A cargo drone's petrol bay needs its two sides closed between a bonded seam and the wing above, which makes 80 panels a year. Measured from the panel's lower front corner, the bay runs 499 mm aft, with frames to bond to at 421 and 496 mm; the wing's underside, which must not be touched, stands 92 mm up at 10 mm aft, 84 at 50, 79.4 at 150, 83.7 at 300 and 97.5 at 493. Each side carries a fuel coupling with an M10 stem, 40 mm aft and 38 up, and a thumb-operated 16 mm stop switch, 150 aft and 38 up, and it meets rain, spilt petrol and 75 °C in the sun.

The panel closes a bay and holds two fittings that are pushed and pulled by hand. I use 0.8 mm 5052 sheet: petrol doesn't attack it, and it won't creep under the nuts of the coupling and switch as a plastic sheet could.

It is laser cut and painted. The lower edge is straight for the seam. The upper edge follows the wing's underside about 0.7 mm below it, so the wing can be bolted down without bearing on thin sheet. At its lowest the panel is still nearly 79 mm high.

The switch gets a 16.2 mm hole and the coupling a 10.2 mm one, each a light clearance on its thread. With no bends or countersinks the blank has no hand, so one pattern turned over serves both sides.

The model, in CadQuery:

```python
"""Side panel."""

import math
import cadquery as cq

SEAM_Z = 626
HATCH_END, HULL_END, SEAM_GAP = 772, 1271, 0.3
PANEL_T = 0.8  # aluminium, for it carries the fuel couplings
SWITCH_AT = (150, 38)
FILLER_AT = (40, 38)
SWITCH_HOLE = 16.2
BARB_HOLE = 10
WING_Y, WING_Z, CHORD = 775, 725, 490
LOWER = 0.039  # height under the chord plane, as a share of the chord
EDGE_HALF = 1.4  # half of a trailing edge's thickness
FOIL_STEPS = 16


def foil_point(t, nose, chord, high, inset):
    """A point of a four-digit NACA half section at t = root of the chord's share, set in from the outer face."""
    z = 10 * high * (0.2969 * t - 0.126 * t**2 - 0.3516 * t**4 + 0.2843 * t**6 - 0.1036 * t**8) + EDGE_HALF * t**2
    dz = 10 * high * (0.2969 - 0.252 * t - 1.4064 * t**3 + 1.7058 * t**5 - 0.8288 * t**7) + 2 * EDGE_HALF * t
    dy = 2 * t * chord
    short = 0.9 * inset * t**15 / (2 * chord)  # an inner face ends ahead of the trailing edge
    return nose + t**2 * chord + inset * dz / math.hypot(dy, dz) - short * dy, z - inset * dy / math.hypot(dy, dz) - short * dz


start, end = HATCH_END + SEAM_GAP - WING_Y, HULL_END - WING_Y
seat = []
for k in range(2, FOIL_STEPS + 1):
    y, z = foil_point(k / FOIL_STEPS, 0, CHORD, CHORD * LOWER, -0.8)
    seat.append((y - 0.6 * (k < 3) - start, WING_Z - SEAM_Z - z))

result = (
    cq.Workplane("XY")
    .spline(seat)
    .lineTo(end - start, seat[-1][1])
    .lineTo(end - start, 0)
    .lineTo(0, 0)
    .lineTo(0, seat[0][1] + 4)
    .close()
    .moveTo(*SWITCH_AT)
    .circle(SWITCH_HOLE / 2)
    .moveTo(*FILLER_AT)
    .circle(BARB_HOLE / 2 + 0.1)
    .extrude(PANEL_T / 2, both=True)
)
```
